A drone's left landing leg is held by this part, 100 a year, in a bonded metal liner 24 mm outside. From the aircraft's centre, with x aft, y left and z up in mm, the leg's axis runs from (-4, 104, -60) to its foot at (104, 265, -463), where a hard landing pushes up with 200 N; the liner reaches from 28 above the first point to 10 below it, and an M3 screw crosses it 3 below. The part fits between plates at z -6 and -44, outside a wall's bend that ends at y 45, with 6 mm bolt spacers at x ±10, y 51 and 74; below, two frames with faces at x ±7 hold an 8 mm spacer at y 76, z -65. It also fills the shell's notch from x -29.3 to 15.3 beyond y 83.7, under the upper shell's edge at z -26, and passes a 10 mm plug upright at (0, 62.5) and a radio lead from the leg's top.

The leg leans aft and outward at once, and the outside must follow a curved shell. Milling that from solid would take several set-ups for 100 pieces, so I sinter it in PA12 as one piece.

A 31 mm sleeve surrounds the liner. Its bore is 24.2 mm, which leaves 0.1 mm of glue all round and 3.4 mm of nylon where the sleeve is round. Toward the aircraft's middle it is cut flat, in steps. A single flat at y 84 would leave a wall too thin to sinter soundly: about 0.3 mm beside the foot near the liner's top, where a landing presses, and 0.6 mm just below z -44. So the flat lies at y 80 between the plates, at y 83, just clear of the two frames, from there down to z -52, and at y 84 only below that. The thinnest wall is then 1.5 mm, just below z -44. The foot fills the 38 mm between the plates. The landing load also tries to tip the socket, so a lug 13.8 mm thick reaches down between the two frames and gives it a second hold.

Nylon creeps under a tight bolt, so every bolt hole is bored for its metal spacer: 6.2 mm in the foot and 8.1 mm in the lug. The cross screw has a boss with a 4 mm hole for a threaded insert. A patch of the shell's own surface closes the notch. A 10.5 mm hole passes the plug, and a 10 mm one above the leg lets the radio's lead out.

CAD program (CadQuery, mm):

```python
"""Left leg socket. Its foot lies between deck and flange, and its lug between the cross frames.
Here y runs to the right: the part is drawn at positive y, and mirrored at the end to the left side, at negative y."""

import math
import cadquery as cq

SHEET = 2
M3_CLEAR = 3.4
INSERT_D = 4
INSERT_L = 4
GLUE_GAP = 0.2
BODY = [(-148, 6, -30, -40, -35, 0), (-144, 23, -21, -48, -35, 0), (-131, 47, -9, -62, -34, 0), (-106, 71, 7, -77, -33, 0),
        (-66, 93, 23, -83, -31, 0), (-15, 102, 29, -84, -29, 0), (30, 100, 27, -84, -27, 0.1), (76, 89, 25, -85, -25, 0.33),
        (116, 74, 23, -86, -24, 0.62), (134, 66, 21, -86, -23, 0.78)]
FULL_TOP, FULL_BELLY, LEAN_Z = 2.2, 3.9, -15
PLUG_WAY = 10.5
DECK_Z = -6
FLANGE_Z = -44
TUNNEL_HALF = 41
BEND_R = 2
LEAD_WAY = (0, 62.5)
TIE_X = 10
TIE_T = 6
TIE_BOLT = (76, -65)
ROOT = (53, 75, -26)
LEG_TOP, LEG_FOOT = (-4, 104, -60), (104, 265, -463)
LEG_IN = 28
SLEEVE_D, SLEEVE_WEB, SLEEVE_END, CROSS_Z, CROSS_SEAT = 31, 27, -14, -3, 14.5  # the cross screw's head bears so far from the axis
LINER_D = 24
CROSS_BOSS = (LINER_D + GLUE_GAP) / 2 + INSERT_L  # the cross screw's insert lies wholly in the nylon
LEG_PATCH, LEG_BOLTS = (-29, 15, 84), [(side * TIE_X, y) for side in (-1, 1) for y in (51, 74)]
LEG_LUG, BOLT_SPACER, LUG_SPACER = (69, -72), 6, 8  # a lug lies between the cross frames; metal spacers take the bolts' squeeze
SLEEVE_FLAT, SLEEVE_STEP = (80, 83), -52  # y of the sleeve's flat between the plates, and from there down to the step: the liner comes near it here


def polar(r, degrees):
    return r * math.cos(math.radians(degrees)), r * math.sin(math.radians(degrees))


def leg_frame():
    up = (cq.Vector(*LEG_TOP) - cq.Vector(*LEG_FOOT)).normalized()
    return cq.Workplane(cq.Plane(origin=LEG_TOP, xDir=cq.Vector(1, 0, 0) - up * up.x, normal=up))


DECK = cq.Workplane("XY")
ACROSS = cq.Workplane("YZ")  # a plate drawn in y and z
SEAM_Z = ROOT[2]


def post(d, z0, z1, at=((0, 0),), frame=DECK):
    """Round bosses or holes from z0 to z1."""
    return frame.workplane(offset=z0).pushPoints(at).circle(d / 2).extrude(z1 - z0)


def block(x0, x1, y0, y1, z0, z1):
    return cq.Workplane("XY").box(x1 - x0, y1 - y0, z1 - z0, centered=False).translate((x0, y0, z0))


def prism(points, x0, x1):
    return ACROSS.workplane(offset=x0).polyline(points).close().extrude(x1 - x0)


def eased(rows, count):
    """Rows at even steps on curves that pass through the given ones without overshoot."""
    steps = [math.hypot(b[0] - a[0], max(abs(v - u) for u, v in zip(a[1:4], b[1:4]))) for a, b in zip(rows, rows[1:])]
    rates = [[(v - u) / h for u, v in zip(a, b)] for a, b, h in zip(rows, rows[1:], steps)]
    slopes = [rates[0], *([2 * p * q / (p + q) if p * q > 0 else 0 for p, q in zip(a, b)] for a, b in zip(rates, rates[1:])), rates[-1]]
    out = []
    for i in range(count):
        s, k = i * sum(steps) / (count - 1), 0
        while k < len(steps) - 1 and s > steps[k]:
            s, k = s - steps[k], k + 1
        t, h = s / steps[k], steps[k]
        out.append([(1 + 2 * t) * (1 - t) ** 2 * a + t * (1 - t) ** 2 * h * p + t * t * (3 - 2 * t) * b + t * t * (t - 1) * h * q
                    for a, b, p, q in zip(rows[k], rows[k + 1], slopes[k], slopes[k + 1])])
    return out


def body_section(x, half, top, bottom, mid, lean):
    points = []
    for k in range(24):
        c, s = polar(1, 15 * k - 90)
        full, high = (FULL_TOP, top - mid) if s > 0 else (FULL_BELLY, mid - bottom)
        r = (abs(c) ** full + abs(s) ** full) ** (-1 / full)
        z = mid + high * r * s
        points.append(cq.Vector(x + lean * (z - LEAN_Z), half * r * c, z))
    return cq.Wire.assembleEdges([cq.Edge.makeSpline(points, periodic=True, parameters=list(range(25)))])


def skin():
    """The body as a solid."""
    return cq.Workplane(obj=cq.Solid.makeLoft([body_section(*row) for row in eased(BODY, 25)]))


leg, (x0, x1, inner), (lug_y, lug_z), lug = leg_frame(), LEG_PATCH, LEG_LUG, TIE_X - TIE_T / 2 - 0.1
cross = leg.transformed(offset=(0, 0, CROSS_Z), rotate=(0, 90, 0))
toe = TUNNEL_HALF + SHEET + BEND_R + 1

flat = [(SLEEVE_FLAT[0], SEAM_Z - 0.3), (SLEEVE_FLAT[0], FLANGE_Z), (SLEEVE_FLAT[1], FLANGE_Z), (SLEEVE_FLAT[1], SLEEVE_STEP), (inner, SLEEVE_STEP), (inner, -120)]
web = leg.workplane(offset=SLEEVE_END - 14).center(0, -20).rect(SLEEVE_WEB, 40).extrude(50 - (SLEEVE_END - 14))
below = (
    cq.Workplane("XY", origin=leg.plane.toWorldCoords((0, 0, SLEEVE_END)))
    .transformed(rotate=(8, 0, 0))
    .rect(120, 120)
    .extrude(-40)
)
sleeve = (
    post(SLEEVE_D, SLEEVE_END - 10, 50, frame=leg)
    .union(web)
    .intersect(prism([*flat, (150, -120), (150, SEAM_Z - 0.3)], -60, 60))
    .cut(below)
)

foot = [(toe, FLANGE_Z), (92, FLANGE_Z), (92, SEAM_Z + 4), (79, DECK_Z), (toe, DECK_Z)]
lug_top = FLANGE_Z - SHEET - 0.3
socket = (
    sleeve
    .union(block(x0, x1, inner, 120, -100, SEAM_Z - 0.3).intersect(skin()))  # closes the notch in the shell
    .union(prism(foot, -16, x1))
    .union(prism([(lug_y, lug_top), (lug_y, lug_z), (inner + 1, lug_z), (inner + 1, lug_top)], -lug, lug))
    .union(post(9, 0, CROSS_BOSS, frame=cross))
    .cut(post(6.4, -20, -CROSS_SEAT, frame=cross))
    .cut(post(LINER_D + GLUE_GAP, -40, LEG_IN, frame=leg))
    .cut(post(10, LEG_IN - 1, 70, [(0, -3)], leg))  # way of the radio's lead
    .cut(post(M3_CLEAR, -20, 0, frame=cross))
    .cut(post(INSERT_D, 0, 20, frame=cross))
    .cut(post(BOLT_SPACER + GLUE_GAP, FLANGE_Z, DECK_Z, LEG_BOLTS))
    .cut(post(LUG_SPACER + 0.1, -lug, lug, [TIE_BOLT], ACROSS))
    .cut(post(PLUG_WAY, FLANGE_Z, DECK_Z, [LEAD_WAY]))
    .cut(block(-4.5, 4.5, 40, 68, FLANGE_Z + 4, DECK_Z - 4))
)

result = socket.mirror("XZ")
```
